- Lets a steel screw clamp a soft rubbery plastic roof to a quadcopter's frame without crushing it. Four to a craft, 12,000 a year.
- Datum: underside of the frame plate, on the screw's axis.
- Roof: 1.2 mm thick, with a 4.8 mm hole in an eye 7.4 mm across. It must sit tight, without rattling. At the rear eye two ribs hang from the roof, one on each side of the screw, with 6.2 mm between them.
- Screw: M2 countersunk, 90 degrees, head 4.5 mm wide, put in from below. It is tightened fully, since it also serves as the stud for a circuit board above.
- A battery slides past 2.8 mm below the datum and mustn't touch the bush or the screw.
- Damp grass.

Soft plastic creeps under a tight screw, so the screw's force has to pass through metal. The bush bears straight on the frame plate with a body 4.8 mm across and 1.0 mm long. The roof is 1.2 mm thick, so the flange squeezes it by 0.2 mm and then stops.

The flange is 6 mm wide, inside the 7.4 mm eye, and 0.4 mm thick. At the rear eye it passes between the ribs with 0.1 mm on each side, so it can't be made wider. A 4.5 mm countersink takes the whole head, so screw and bush end flush 1.4 mm below the plate and leave another 1.4 mm to the battery. The bore is 2.2 mm, for free passage of the screw.

All of its surfaces are round one axis. At 12,000 a year it is turned from 6061-T6 bar, drilled, countersunk and parted off in one chucking, then tumbled and anodised. A 0.15 mm chamfer on the body's end leads it into the hole.

The part in build123d (millimetres):

```python
"""Cage bush."""

from build123d import *

M2_CLEAR = 2.2
SQUEEZE = 0.2  # how far the flange compresses the soft roof
CAGE_WALL = 1.2
BUSH_D, BUSH_L, FLANGE_D, FLANGE_T, SINK_D = 4.8, CAGE_WALL - SQUEEZE, 6, 0.4, 4.5  # a countersunk bush in each eye takes the screw's force and sinks its head
BREAK = 0.15


def rounded(corners, plane=Plane.XY):
    """A sketch through corners (x, y, radius)."""
    with BuildSketch(plane, mode=Mode.PRIVATE) as sketch:
        with BuildLine():
            Polyline([c[:2] for c in corners], close=True)
        make_face()
        for x, y, r in corners:
            if r:
                fillet(sketch.vertices().sort_by_distance((x, y, 0))[0], r)
    return sketch.sketch


def turned(profile):
    """A sketch through points (radius, z), to revolve about z."""
    return rounded([(r, z, 0) for r, z in profile], Plane.XZ)


bore, face = M2_CLEAR / 2, -BUSH_L - FLANGE_T
with BuildPart() as bush:
    revolve(turned([(bore, 0), (BUSH_D / 2 - BREAK, 0), (BUSH_D / 2, -BREAK), (BUSH_D / 2, -BUSH_L), (FLANGE_D / 2, -BUSH_L), (FLANGE_D / 2, face + BREAK), (FLANGE_D / 2 - BREAK, face),
                    (SINK_D / 2, face), (bore, face + SINK_D / 2 - bore)]), Axis.Z)

result = bush.part
```
